- Presses a copper shoe sideways against a slowly turning steel ring, to carry welding current off it. The cable is fixed to the shoe itself, so the arm needs to carry no current.
- Datum: the pivot, a 16 mm shoulder screw with a shoulder 40.2 mm long, between a post and its head. The arm must swing freely as the shoe wears.
- The shoe is 100 mm long and 40 mm high and is centred 275 mm from the pivot. Two M10 screws, 32 mm each side of its middle, pull it against the arm's flank.
- A spring pushes on the opposite flank, 515 mm from the pivot, with about 250 N while the shoe is new. It is then 55 mm long, and 67 mm when free.
- The shoe needs at least 400 N.
- Spatter and dust. Eight a year.

The arm is a lever. With the spring at 515 mm and the shoe at 275 mm, 250 N becomes 250 x 515/275 = 468 N on the copper, above the 400 N asked, but only while the shoe is new. The spring gives 250/12 = 21 N/mm, and each millimetre of wear lets it out by 515/275 = 1.87 mm. That takes 39 N off the spring and 73 N off the copper, which is down to 400 N after 0.9 mm of wear. By then a shim as thick as the wear must go between shoe and arm; it brings the spring back to 55 mm.

It is a straight bar, sawn from S355, 40 mm wide and 575 mm long. That leaves 30 mm beyond the pivot and beyond the spring. Strength is no issue: beside the outer shoe screw the bending is 52 N m, about 7 MPa. A bar this tall gives the shoe and the spring a broad, flat seat.

The height is 39 mm on a 40.2 mm shoulder. These 1.2 mm of play let the arm swing when the screw is tight, even with paint and dust on it.

The pivot hole is 16 mm. Two 11 mm cross holes, 64 mm apart, pass the M10 screws into the shoe, so a worn shoe comes off without taking down the arm.

CAD program (OpenSCAD, mm):

```openscad
// Shoe arm. The origin is midway between the shoe screws, in the middle of the bar; the pivot is at y = -275, its axis along Z.

$fn = 96;

CLEAR_10 = 11;  // ISO 273 clearance hole
ARM = 40;
ARM_PIVOT = -275;
ARM_SPRING = 240;
ARM_END = 30;
ARM_H = ARM - 1;  // it swings free on the shoulder of its pivot screw
SHOE_SCREW = 32;
PIVOT_D = 16;
eps = 0.1;

difference() {
    translate([0, (ARM_PIVOT + ARM_SPRING) / 2, 0])
        cube([ARM, ARM_SPRING - ARM_PIVOT + 2 * ARM_END, ARM_H], center = true);

    translate([0, ARM_PIVOT, 0])
        cylinder(d = PIVOT_D, h = ARM_H + 2 * eps, center = true);

    for (s = [1, -1])
        translate([0, s * SHOE_SCREW, 0])
            rotate([0, 90, 0])
                cylinder(d = CLEAR_10, h = ARM + 2 * eps, center = true);
}
```
